Job: close the top of an arm pivot, hold the shaft's end in the fork plate, and press on the bearing. There are six per machine, so 150 a year.

Take the top of the fork plate as zero, on the pivot's axis.
- The plate is 20 mm thick, with a Ø40 bore and two M6 threads 31 mm to either side of the axis.
- The bearing's inner ring, bore 30, has its upper face at -29.
- The shaft is Ø30 and ends at -7. An M12 countersunk screw, 30 long, pulls it up.
- Below the plate, a rubber lip seal for a 40 mm shaft runs on your part.
- A Ø10 dowel is pressed flush into the plate, 36 mm from the axis. It must not creep out.

The shaft pushes sideways with up to 10 kN. The top is in plain view and gets touched, so nothing may snag a sleeve or rust.

One turned piece does all of it: a flange on the plate and a sleeve down to the bearing.

The sleeve is 29 mm long and 39.97 in diameter, a close sliding fit in the plate. Its end bears on the inner ring, and its outside is the seal's running surface. A Ø30 socket, 22 deep, takes the shaft and leaves a 5 mm wall. Over the plate's 20 mm, 10 kN presses with 12.5 MPa.

Above the socket, 12 mm of solid metal remains. The M12 head sinks 6.7 mm into that, and the screw still has 18 mm in the shaft.

The flange is Ø80 and 5 thick. At 40 mm radius it covers most of the dowel and keeps it in. Both M6 screws are countersunk, and the rim has a 1 mm chamfer, so nothing snags.

Stainless 304 needs no coating, which the seal's track and the fit could not bear. It is turned in two chuckings, and the flange is drilled in a jig.

The part in CadQuery (millimetres):

```python
"""Upper cap."""

import cadquery as cq

CLEAR = {3: 3.4, 4: 4.5, 5: 5.5, 6: 6.6, 8: 9.0, 10: 11.0, 12: 13.5, 16: 17.5, 20: 22.0}
SINK = 2.24  # ISO 10642 head, in thread diameters
PLATE_T = 20
BLOCK_GAP = 1
PIVOT_D = 30
SLEEVE_D = 40
CAP_D = 80
CAP_FLANGE = 5
CAP_SOCKET = 22
SEAT_DEPTH = 25
BEARING_T = 17
CAP_SLEEVE = PLATE_T + BLOCK_GAP + SEAT_DEPTH - BEARING_T
RUN_FIT = 0.03
CAP_SCREWS = [(0, 31), (0, -31)]


def cap_sleeve(length):
    """What every cap has below its flange: the sleeve that bears on the inner ring, and the socket for the shaft."""
    r, bore = (SLEEVE_D - RUN_FIT) / 2, PIVOT_D / 2
    return [(0, CAP_SOCKET - length), (bore, CAP_SOCKET - length), (bore, 0.5 - length), (bore + 0.5, -length), (r - 0.8, -length), (r, 0.8 - length), (r, 0)]


def pivot_cap(length, r=CAP_D / 2):
    return (
        cq.Workplane("XZ")
        .polyline([*cap_sleeve(length), (r, 0), (r, CAP_FLANGE - 1), (r - 1, CAP_FLANGE), (0, CAP_FLANGE)])
        .close()
        .revolve(360, (0, 0), (0, 1))
        .faces(">Z")
        .workplane(origin=(0, 0, 0))
        .cskHole(CLEAR[12], SINK * 12, 90)
    )


cap = (
    pivot_cap(CAP_SLEEVE)
    .faces(">Z")
    .workplane(origin=(0, 0, 0))
    .pushPoints(CAP_SCREWS)
    .cskHole(CLEAR[6], SINK * 6, 90)
)

result = cap
```
